Design the cross wall that stiffens a tracked robot's welded 5 mm 5052 tub, 454 mm wide inside with 6.5 mm bend radii at the floor. Measure x forward from the wall's middle, y from the centreline, positive to the left, and z from the floor. A track frame is bolted through each tub side at x ±26, z 83 and 169, and can push up with 2.8 kN, 212 mm outside the tub. Forward of the wall, three rubber mounts of 20 mm diameter with M6 studs stand at x 26, z 210 and y -150, -40 and 150, and carry their share of a 5 kg electronics tray. A 0.75 kg motor controller with four M4 holes at y -154.5 and -75.5, z 30 and 174 also hangs on the forward face. Ten are needed a year.

The wall has to join both tub sides where the frames pull on them, and offer a shelf and a mounting face. One folded sheet does all three. I take 5 mm 5052, laser-cut, which welds to the tub without a change of alloy or thickness.

A frame's push gives 2.8 kN x 212 mm = 594 N m. In the plane of a plate about 198 mm high and 5 mm thick that is only 18 MPa, so the plate needs no ribs. Its lower corners are cut off by 8 mm to clear the tub's bends.

The top folds forward into a ledge 42 mm wide. The mounts' 6.6 mm holes lie 13.5 mm from its free edge, so the 20 mm feet rest fully on the flat. The fold also stiffens the upper edge. The controller's four holes are tapped M4 straight into the plate, where 5 mm gives seven threads, so no nuts are needed behind it.

The model, in build123d:

```python
"""Rear bulkhead. x and y are as in the brief, but z is counted from the ground, 130 mm below the top of the tub's floor."""

from math import radians, tan
from build123d import *

CLEAR = {3: 3.4, 4: 4.5, 5: 5.5, 6: 6.6, 8: 9, 10: 11, 12: 13.5}  # clearance holes
BEND_R = {2: 2, 3: 4, 5: 6.5}  # inner bend radius for each thickness
TUB_T = 5
TUB_Y = 232
BELLY_Z = 125
FLOOR_Z = BELLY_Z + TUB_T
BULKHEAD_TOP = 340
LEDGE_W = 42
ISOLATOR_YS = (-150, -40, 150)
LEDGE_HOLE = 26
UNIT_EAR = 14
CONTROLLER, CONTROLLER_Z, TRACTION_Y, CUTTER_CONTROLLER_Y = (130, 95, 45), 232, 62, 115
FLIP = Rot(180, 0, 0)


def grid(long, wide):
    return [(x * long / 2, y * wide / 2) for x, y in ((-1, -1), (1, -1), (1, 1), (-1, 1))]


def setback(t, angle=90):
    """From the start of a bend to the sharp outer corner."""
    return (BEND_R[t] + t) * tan(radians(angle / 2))


class Panel:
    """One flat face of a sheet-metal piece. Its metal lies from z = 0 to t of its plane."""

    def __init__(self, plane, t, knee=None, half=0):
        self.plane, self.t, self.knee, self.half = plane, t, knee, half
        self.top = plane.offset(t)

    def flat(self, point):
        local = self.plane.to_local_coords(point) if isinstance(point, Vector) else Vector(point)
        return local.X, local.Y

    def point(self, x, y, z=0):
        return self.plane.from_local_coords((x, y, z))

    def across(self, y):
        """The plane square to the sheet, y from its root."""
        return Plane(self.point(0, y), z_dir=self.plane.y_dir)

    def on(self, points, lift=0):
        return [self.plane.location * Pos(*self.flat(p), self.t + lift) for p in points]

    def under(self, points):
        return [self.plane.location * Pos(*self.flat(p)) * FLIP for p in points]

    def bent(self, a, b, angle):
        """The flange beyond the edge a to b, which has the sheet on its left. A positive angle folds up."""
        a, b = self.point(*self.flat(a)), self.point(*self.flat(b))
        along, up, r = (a - b).normalized(), self.plane.z_dir, BEND_R[self.t]
        axis = Axis((a + b) / 2 + up * (self.t + r if angle > 0 else -r), along if angle > 0 else -along)
        turn = lambda v: v.rotate(Axis((0, 0, 0), axis.direction), abs(angle))
        plane = Plane(axis.position + turn((a + b) / 2 - axis.position), x_dir=along, z_dir=turn(up))
        return Panel(plane, self.t, ([a, b, b + up * self.t, a + up * self.t], abs(angle), axis), (a - b).length / 2)

    def bent_at(self, y, angle):
        return self.bent((self.half, y), (-self.half, y), angle)

    def bent_onto(self, face, angle):
        """The flange that this one needs to land on a face, and this one's length."""
        off = [face.to_local_coords(self.bent_at(y, angle).plane.origin).Z for y in (0, 1)]
        length = off[0] / (off[0] - off[1])
        return self.bent_at(length, angle), length

    def plate(self, outline):
        """Adds the panel and the bend at its root."""
        if self.knee:
            section, angle, axis = self.knee
            revolve(Face(Wire.make_polygon(section)), axis, angle)
        extrude(Face(Wire.make_polygon([self.point(*self.flat(p)) for p in outline])), self.t, dir=self.plane.z_dir)

    def flange(self, length, *beyond):
        """Adds a flange as wide as its bend; beyond gives the rest of its outline, if it isn't square."""
        self.plate([(-self.half, 0), (self.half, 0), *(beyond or [(self.half, length), (-self.half, length)])])

    def holes(self, d, points):
        with BuildSketch(self.plane) as holes:
            with Locations(*map(self.flat, points)):
                Circle(d / 2)
        extrude(holes.sketch, self.t, mode=Mode.SUBTRACT)

    def slots(self, long, wide, points, angle=0):
        with BuildSketch(self.plane) as slots:
            with Locations(*map(self.flat, points)):
                SlotOverall(long, wide, rotation=angle)
        extrude(slots.sketch, self.t, mode=Mode.SUBTRACT)

    def window(self, outline, r):
        with BuildSketch(self.plane) as window:
            Polygon(*outline, align=None)
            fillet(window.vertices(), r)
        extrude(window.sketch, self.t, mode=Mode.SUBTRACT)


INSIDE_Y = TUB_Y - TUB_T
BULKHEAD = Panel(Plane((-TUB_T / 2, 0, FLOOR_Z), x_dir=(0, 1, 0), z_dir=(1, 0, 0)), TUB_T)
BULKHEAD_H = BULKHEAD_TOP - FLOOR_Z - setback(TUB_T)


def spots(at, points):
    return [(at * Pos(*p)).position for p in points]


def unit_holes(size):
    """The holes in the ears of a cased unit."""
    return grid(size[0] + UNIT_EAR, size[1] - 16)


CONTROLLERS = {  # their places, in each bulkhead's own frame
    "front": [Plane((-TUB_T / 2, s * TRACTION_Y, CONTROLLER_Z), x_dir=(0, 0, -1), z_dir=(-1, 0, 0)).location for s in (-1, 1)],
    "rear": [Plane((TUB_T / 2, -CUTTER_CONTROLLER_Y, CONTROLLER_Z), x_dir=(0, 0, -1), z_dir=(1, 0, 0)).location],
}


def end_outline(length, relief=8):
    """A plate across the tub, with its lower corners cut clear of the bends."""
    return [(-INSIDE_Y + relief, 0), (INSIDE_Y - relief, 0), (INSIDE_Y, relief), (INSIDE_Y, length), (-INSIDE_Y, length), (-INSIDE_Y, relief)]


which = "rear"

with BuildPart() as plate:
    BULKHEAD.plate(end_outline(BULKHEAD_H))
    ledge = BULKHEAD.bent((INSIDE_Y, BULKHEAD_H), (-INSIDE_Y, BULKHEAD_H), 90)
    ledge.flange(LEDGE_W - setback(TUB_T))
    ledge.holes(CLEAR[6], [Vector(LEDGE_HOLE, y, BULKHEAD_TOP) for y in ISOLATOR_YS])
    BULKHEAD.holes(4, [p for at in CONTROLLERS[which] for p in spots(at, unit_holes(CONTROLLER))])  # tapped M4

result = plate.part
```
